- The surface that a mechanic's shoe presses, up to 200 times for one lift, on the pedal of a hydraulic jack.
- It sits on the top edges of two mild steel arms, each 6 mm wide, 75 mm apart between centres and 81 mm over their outer faces. They run parallel for their last 74 mm.
- Foot load: 400 N, which may land midway between the arms.
- Soles are often oily and may come on from either side, so the shoe must not slip or catch on an edge.
- Painted with the pedal; knocks and grit are normal.
- Yearly quantity: 1,500.

Grip and smooth edges both come from forming thin sheet, so the tread is one piece of 2.5 mm DC01, punched with its grips and folded. It is welded to the arms and painted with them.

The flat is 82 mm wide, just enough to rest on both arms, and 84 mm long. With 400 N midway over the 69 mm between the arms, bending is 400 x 69 / 4 / 87.5 = 79 MPa, which mild sheet takes.

Both side edges turn down 25 degrees round an 8 mm radius and end in 12 mm lips. A shoe slides on over a slope instead of a cut edge, and the lips stiffen the sheet along the arms.

Twelve lugs stand 1 mm proud in four rows of three, 19 mm apart, turned 45 degrees by turns to left and right, so some lie across any direction of slip. They are embossed with 45 degree flanks, which add no parts and leave no pockets on top.

CAD program (FreeCAD, mm):

```python
"""Tread."""

from math import cos, radians, sin

import FreeCAD as App
import Part
from FreeCAD import Vector

TREAD_L = 84
TREAD_FLAT = 82
TREAD_T = 2.5
TREAD_R = 8
TREAD_DROP = 25
TREAD_LIP = 12
GRIP_L, GRIP_W, GRIP_H, GRIP_PITCH, GRIP_COUNT = 11, 2.5, 1, 19, (4, 3)


def tread_grips():
    """(x, y, angle) of the raised lugs, laid crosswise as on chequer plate."""
    nx, ny = GRIP_COUNT
    return [((i - (nx - 1) / 2) * GRIP_PITCH, (j - (ny - 1) / 2) * GRIP_PITCH, 45 if (i + j) % 2 else -45) for i in range(nx) for j in range(ny)]


def bend(radius, angle, lip=0):
    """(y, z) on the right-hand bend, and from there along the lip."""
    a = radians(angle)
    return (
        TREAD_FLAT / 2 + radius * sin(a) + lip * cos(a),
        -TREAD_R + radius * cos(a) - lip * sin(a),
    )


def left(point):
    """The same point on the left-hand side."""
    return (-point[0], point[1])


def line(*points):
    """Straight edge between two (y, z) points on the end face."""
    return Part.LineSegment(*[Vector(-TREAD_L / 2, y, z) for y, z in points]).toShape()


def arc(*points):
    """Arc through three (y, z) points on the end face."""
    return Part.Arc(*[Vector(-TREAD_L / 2, y, z) for y, z in points]).toShape()


top_r = TREAD_R + TREAD_T
under_start, top_start = (TREAD_FLAT / 2, 0), (TREAD_FLAT / 2, TREAD_T)
under_mid, under_end = bend(TREAD_R, TREAD_DROP / 2), bend(TREAD_R, TREAD_DROP)
top_mid, top_end = bend(top_r, TREAD_DROP / 2), bend(top_r, TREAD_DROP)
under_tip, top_tip = bend(TREAD_R, TREAD_DROP, TREAD_LIP), bend(top_r, TREAD_DROP, TREAD_LIP)

outline = Part.Wire([
    line(left(under_tip), left(under_end)),
    arc(left(under_end), left(under_mid), left(under_start)),
    line(left(under_start), under_start),
    arc(under_start, under_mid, under_end),
    line(under_end, under_tip),
    line(under_tip, top_tip),
    line(top_tip, top_end),
    arc(top_end, top_mid, top_start),
    line(top_start, left(top_start)),
    arc(left(top_start), left(top_mid), left(top_end)),
    line(left(top_end), left(top_tip)),
    line(left(top_tip), left(under_tip)),
])
tread = Part.Face(outline).extrude(Vector(TREAD_L, 0, 0))

# The lug is chamfered on a block of twice its height, then the lower half is cut off
grip_l, grip_w = GRIP_L + 2 * GRIP_H, GRIP_W + 2 * GRIP_H
corner = Vector(-grip_l / 2, -grip_w / 2, -GRIP_H)
grip = Part.makeBox(grip_l, grip_w, 2 * GRIP_H, corner)
grip = grip.makeFillet(1 + GRIP_H, [e for e in grip.Edges if e.BoundBox.ZLength > GRIP_H])
grip = grip.makeChamfer(GRIP_H, [e for e in grip.Edges if e.BoundBox.ZMin > GRIP_H / 2])
grip = grip.cut(Part.makeBox(grip_l, grip_w, GRIP_H, corner))

for gx, gy, turn in tread_grips():
    lug = grip.rotated(Vector(0, 0, 0), Vector(0, 0, 1), turn).translated(Vector(gx, gy, 0))
    tread = tread.fuse(lug.translated(Vector(0, 0, TREAD_T))).cut(lug)

result = tread.removeSplitter()
Part.show(result)
```
